This is the moving half of a drone's arm hinge. It holds the arm tube, carbon, 16 mm outside and 12 mm inside.

The datum is the pivot, a 5 mm pin. Two fixed cheeks, 6 mm thick, stand 9.25 mm either side of the arm's centreline. Their noses, 9 mm outboard of the pivot, stop the arm at 5° above level, and their undersides stop it after 95° of fold. A 4 mm latch pin lies level with the pivot and 13.5 mm inboard, slides 5 mm further inboard to release, and must lock both positions without play. Three 2.2 mm wires pass under the pivot into the tube, through a nylon bush that needs a 12 mm hole and has a 1 mm flange against the tube's end. Folded, the part must clear a plate edge 19.5 mm inboard of the pivot.

Loads act 232 mm out: 24 N up in flight, 43 N down in a hard landing. Tubes get replaced. 400 a year.

The landing load puts 43 × 232/13.5 = 740 N on the latch pin, which bears on two narrow ears. I mill the part from 7075-T6, with nearly twice the yield of 6061, so that the pin marks them less.

The ears are 3 mm thick with a 16 mm radius and straddle the cheeks with 0.1 mm of play each side. The web between them lands on the cheeks' noses, so thrust goes into solid faces. Folded, the part stays 3.5 mm off the plate.

Each ear has two notches, 95° apart. One flank slopes 8°: the pin wedges the arm onto its stop but friction keeps it in. The notch runs 2.5 mm deeper than the pin needs, which absorbs 0.35 mm of wear.

The tube slides into a 16.1 mm bore. Two M3 screws, 12 mm apart, close a 1.2 mm saw slit to grip it, so it isn't bonded in. A 12 mm hole through the web passes the wires.

The model, in build123d:

```python
"""Arm socket. Moving side of a fold: X along the arm, the pivot along Y."""

from math import cos, radians, tan
from build123d import *

M3 = 3
M3_CLEAR = 3.2
LEAD_IN = 0.4
DIHEDRAL = 5
TUBE_D = 16
ARM_WALL = 2  # an arm's first bending mode is about 93 Hz; the rotors hover at 70 Hz, 79 Hz with the payload
FOLD = 90 + DIHEDRAL  # umbrella fold; the propellers come off for transport
CHEEK_T = 6
CHEEK_V = 9.25
STOP = 9  # pivot to the stop faces
EAR_R, EAR_T, EAR_PLAY = 16, 3, 0.1
FORK_IN = CHEEK_V + CHEEK_T / 2 + EAR_PLAY
FORK_OUT = FORK_IN + EAR_T
WEB_TOP, WEB_END, SOCKET_END, SEAT_U = 11, 15, 48, 13
CABLE_BORE = TUBE_D - 2 * ARM_WALL
SOCKET_PINCH = (30, 42)
AXLE_D = 5
LATCH_D = 4
LATCH_U = -13.5
NOTCH_TAPER, LATCH_RESERVE, NOTCH_FREE, NOTCH_SPARE, NOTCH_R = 8, 2.5, 0.6, 0.2, 1.8
SLEEVE_D, SLEEVE_BORE, KEEL_W, KEEL_DEPTH, KEEL_BLEND = 20, TUBE_D + 0.1, 11, 16, 4.5
PINCH_OFFSET, PINCH_SEAT, PINCH_SPOT = 12.5, 4.5, 6
SLIT_W, SLIT_SAW, SLIT_OFFSET = 1.2, 32, 22.5
SOCKET_SLIT_END = 26
DOWN = (Align.CENTER, Align.CENTER, Align.MAX)
SIDES = (1, -1)


def turned(points, angle):
    return [Vector(p).rotate(Axis.Z, angle) for p in points]


def drilled(d, depth):
    """A hole down from each current location."""
    Cylinder(d / 2, depth, align=DOWN, mode=Mode.SUBTRACT)


def lead_in(d):
    """A chamfer at the mouth of a bore that goes down from each current location."""
    Cone(d / 2 - LEAD_IN, d / 2 + LEAD_IN, 2 * LEAD_IN, align=DOWN, mode=Mode.SUBTRACT)


def pinch_section():
    """The sleeve round a 16 mm tube, with the keel for its screws toward -Y."""
    with BuildSketch() as section:
        Circle(SLEEVE_D / 2)
        Rectangle(KEEL_W, KEEL_DEPTH, align=(Align.CENTER, Align.MAX))
        fillet(section.vertices().group_by(Axis.Y)[1], KEEL_BLEND)
        fillet(section.vertices().group_by(Axis.Y)[0], 0.5)
    return section.sketch


def pinch_screw_hole():
    """Spot face, clearance and thread across a keel; each current location lies in the slit, Z toward the screw's head."""
    with Locations((0, 0, PINCH_SEAT + 8)):
        drilled(PINCH_SPOT, 8)
        drilled(M3_CLEAR, 8 + PINCH_SEAT)
    drilled(M3, KEEL_W)


def socket_side():
    """An ear with its web, seen along the pivot."""
    with BuildSketch() as side:
        Circle(EAR_R)
        with Locations((0, WEB_TOP)):
            Rectangle(3 * EAR_R, EAR_R, align=(Align.CENTER, Align.MIN), mode=Mode.SUBTRACT)
        Rectangle(EAR_R, 3 * EAR_R, align=(Align.MIN, Align.CENTER), mode=Mode.SUBTRACT)
        Polygon((0, WEB_TOP), (0, -EAR_R), (WEB_END, -EAR_R), (WEB_END, WEB_TOP), align=None)
    return side.sketch


def latch_notches():
    """The notch for flight and the notch for transport; the sloping flank of each lies on the side that drives the socket onto its stop."""
    r, taper = LATCH_D / 2, radians(NOTCH_TAPER)
    root, mouth = -LATCH_U - LATCH_RESERVE - r - NOTCH_SPARE, EAR_R + LATCH_D
    flank = lambda x: r / cos(taper) + (x + LATCH_U) * tan(taper)
    outline = [(root, -r - NOTCH_FREE), (mouth, -r - NOTCH_FREE), (mouth, flank(mouth)), (root, flank(root))]
    with BuildSketch() as notches:
        for side, angle in zip(SIDES, (180 - DIHEDRAL, 180 - DIHEDRAL + FOLD)):
            Polygon(*turned([(x, side * y) for x, y in outline[::side]], angle), align=None)
        fillet(notches.vertices(), NOTCH_R)
    return notches.sketch


with BuildPart() as socket:
    with BuildSketch(Plane.XZ):
        add(socket_side())
        add(latch_notches(), mode=Mode.SUBTRACT)
        Circle(AXLE_D / 2, mode=Mode.SUBTRACT)
    extrude(amount=FORK_OUT, both=True)
    with Locations(*[Plane((0, s * FORK_OUT, 0), z_dir=(0, s, 0)) for s in SIDES]):
        lead_in(AXLE_D)
    with Locations((STOP, 0, 0)):
        Box(3 * EAR_R, 2 * FORK_IN, 3 * EAR_R, align=(Align.MAX, Align.CENTER, Align.CENTER), mode=Mode.SUBTRACT)
    extrude(Plane.YZ.offset(WEB_END) * pinch_section(), SOCKET_END - WEB_END)
    with Locations(Plane.YZ.offset(SOCKET_END)):
        drilled(SLEEVE_BORE, SOCKET_END - SEAT_U)
        drilled(CABLE_BORE, SOCKET_END - STOP)
        lead_in(SLEEVE_BORE)
    with Locations(*[Plane((u, 0, -PINCH_OFFSET), z_dir=(0, 1, 0)) for u in SOCKET_PINCH]):
        pinch_screw_hole()
    with BuildSketch(Plane.XZ):
        with Locations((SOCKET_SLIT_END + SLIT_SAW, -SLIT_OFFSET)):
            SlotCenterToCenter(2 * SLIT_SAW, SLIT_SAW)
    extrude(amount=SLIT_W / 2, both=True, mode=Mode.SUBTRACT)

result = socket.part
```
